Please design the link that earths a variable capacitor in a radio-frequency matching unit and carries that end of it.

The datum is a chamber wall: y outward from it, x right, z up. A 2 mm case sheet covers the wall, and M5 threads wait behind it at (x 28, z 215) and (28, 249). The capacitor lies to the left and ends at x = 8, on the axis y 72, z 232. It has M4 threads 18 mm above and below the axis. From its middle a 6 mm shaft sticks out to the right, and a 22 mm coupling begins on it at x = 18.

A motor bracket's foot starts at x = 50. A live strap below reaches up to z = 181; stay 20 mm away.

Loads: half of 1.65 kg, and a motor torque of 0.42 N m that tries to turn the capacitor. The current is 22 A at 13.56 MHz. Yearly need: 60.

The path to earth should be short and wide, because at 13.56 MHz inductance counts for more than resistance. An angle does it: a leg on the capacitor's end and a foot screwed through the case sheet into the wall itself.

The strap is 52 mm wide, centred on the capacitor, and so stays 25 mm above the live strap. The leg reaches y = 92, 20 mm past the axis. A 20 mm hole lets the shaft turn freely, and the two 4.5 mm holes beside it stop the capacitor from turning: 420 N mm over 36 mm is only 12 N on each screw. The foot is 32 mm long and ends 10 mm short of the motor bracket. In 2 mm sheet the leg's outer face lies at x = 10, clear of the coupling by 8 mm.

It is laser cut from copper and bent once, to a 2 mm inside radius. Tumbling removes burrs, and 10 µm of silver keeps surface and contact faces conducting well.

The model, in build123d:

```python
"""Earth strap."""

from build123d import *

MATCH_T = 2
CAP_Y = 72
LOAD_Z = 232
CAP_X = 8
CAP_SCREW = 18
EARTH_STRAP_SCREWS = [(28, LOAD_Z - 17), (28, LOAD_Z + 17)]
CLEARANCE = {3: 3.4, 4: 4.5, 5: 5.5, 6: 6.6, 8: 9}  # ISO 273, medium
CUT = Mode.SUBTRACT


def across(axis, level):
    return {"X": Plane.YZ.offset(level), "Y": Plane.XZ.offset(-level), "Z": Plane.XY.offset(level)}[axis]


def prism(sketch, axis, start, end, mode=Mode.ADD):
    extrude(across(axis, min(start, end)) * sketch, amount=abs(end - start), dir=getattr(Axis, axis).direction, mode=mode)


def circles(d, *places):
    with BuildSketch() as sketch:
        with Locations(*(places or [(0, 0)])):
            Circle(d / 2)
    return sketch.sketch


def outline(*corners):
    """A polygon; a third number rounds that corner."""
    with BuildSketch() as sketch:
        Polygon(*[c[:2] for c in corners], align=None)
        for u, v, radius in (c for c in corners if len(c) == 3):
            fillet(sketch.vertices().sort_by_distance((u, v, 0))[0], radius)
    return sketch.sketch


def folded(t, *corners):
    """The section of a bent sheet that lies to the left of the line. The inside radius is t, or a corner's third number."""
    points = [Vector(*c[:2]) for c in corners]
    lefts = [Vector(0, 0, 1).cross(b - a).normalized() for a, b in zip(points, points[1:])]
    near, far = [], []
    for corner, point, a, b in zip(corners, points, [lefts[0], *lefts], [*lefts, lefts[-1]]):
        other, turn = point + (a + b) * (t / (1 + a.dot(b))), a.cross(b).Z
        r = corner[2] if len(corner) == 3 else t
        radii = [(), ()] if abs(turn) < 1e-6 else [(r + t,), (r,)] if turn > 0 else [(r,), (r + t,)]
        near.append((point.X, point.Y, *radii[0]))
        far.append((other.X, other.Y, *radii[1]))
    return outline(*near, *far[::-1])


def bore(d, axis, start, end, *places):
    prism(circles(d, *places), axis, start, end, CUT)


def capacitor_strap(z, foot_y, foot_l):
    prism(folded(MATCH_T, (CAP_X, CAP_Y + 20), (CAP_X, foot_y), (CAP_X + foot_l, foot_y)), "Z", z - 26, z + 26)
    bore(20, "X", CAP_X, CAP_X + MATCH_T, (CAP_Y, z))
    bore(CLEARANCE[4], "X", CAP_X, CAP_X + MATCH_T, (CAP_Y, z - CAP_SCREW), (CAP_Y, z + CAP_SCREW))


with BuildPart() as strap:
    capacitor_strap(LOAD_Z, MATCH_T, 32)
    bore(CLEARANCE[5], "Y", MATCH_T, 2 * MATCH_T, *EARTH_STRAP_SCREWS)

result = strap.part
```
